A 12 kg steel weight, 70 mm wide and 100 mm deep, hangs on a cable inside a gym machine and must run quietly along two fixed 12 mm stainless rods. One of these pieces goes on its top and one on its bottom, four in a machine and 1200 a year. From the weight's centre, the rods stand 68 mm to the rear and 20 mm to each side, and the weight has M8 threads 20 mm to the front and rear. A sheet cover leaves 45 mm to each side and 62 mm to the front, and a post stands 105 mm to the rear. The side force on each piece is below 20 N, over 1.5 m of travel, with no lubrication.

With so little force and no oil, the plate can be its own bearing: acetal slides quietly on stainless steel, so no bushes are needed. It is cut flat from 8 mm sheet.

The outline is 70 x 135 mm with 8 mm corners. It matches the weight at the front and sides, so it comes no nearer the cover, and reaches 35 mm past it at the rear to take the rods. The rod holes are 12.5 mm, which gives 0.25 mm of play a side, and nearly 11 mm of plastic remains behind them.

Plastic creeps under a tight screw, and the screws would then work loose. The two fixing holes are therefore 14.5 mm, for 14 mm steel distance tubes that take the clamping force. The hole pattern is symmetrical from side to side, so one piece fits both the top and the bottom.

The model, in FreeCAD:

```python
"""Weight guide."""

import FreeCAD as App
import Part
from FreeCAD import Vector

PLATE = 8
DISTANCE_HOLE = 14.5
SIDES = (-1, 1)
CABLE_W = -150
WEIGHT_W = 70
WEIGHT_D = 100
WEIGHT_SCREWS = (-20, 20)
WEIGHT_AT = CABLE_W - WEIGHT_SCREWS[0]
RUNNER_HOLE = 12.5
RUNNER_W = -62
RUNNER_X = 20
GUIDE_D = 135

guide = Part.makeBox(WEIGHT_W, GUIDE_D, PLATE, Vector(-WEIGHT_W / 2, -WEIGHT_D / 2, 0))
upright = [e for e in guide.Edges if e.BoundBox.ZLength > PLATE / 2]
guide = guide.makeFillet(8, upright)

holes = [
    Part.makeCylinder(DISTANCE_HOLE / 2, PLATE + 2, Vector(0, w, -1))
    for w in WEIGHT_SCREWS
]
holes += [
    Part.makeCylinder(
        RUNNER_HOLE / 2, PLATE + 2, Vector(side * RUNNER_X, RUNNER_W - WEIGHT_AT, -1)
    )
    for side in SIDES
]
guide = guide.cut(holes)

result = guide
Part.show(result)
```
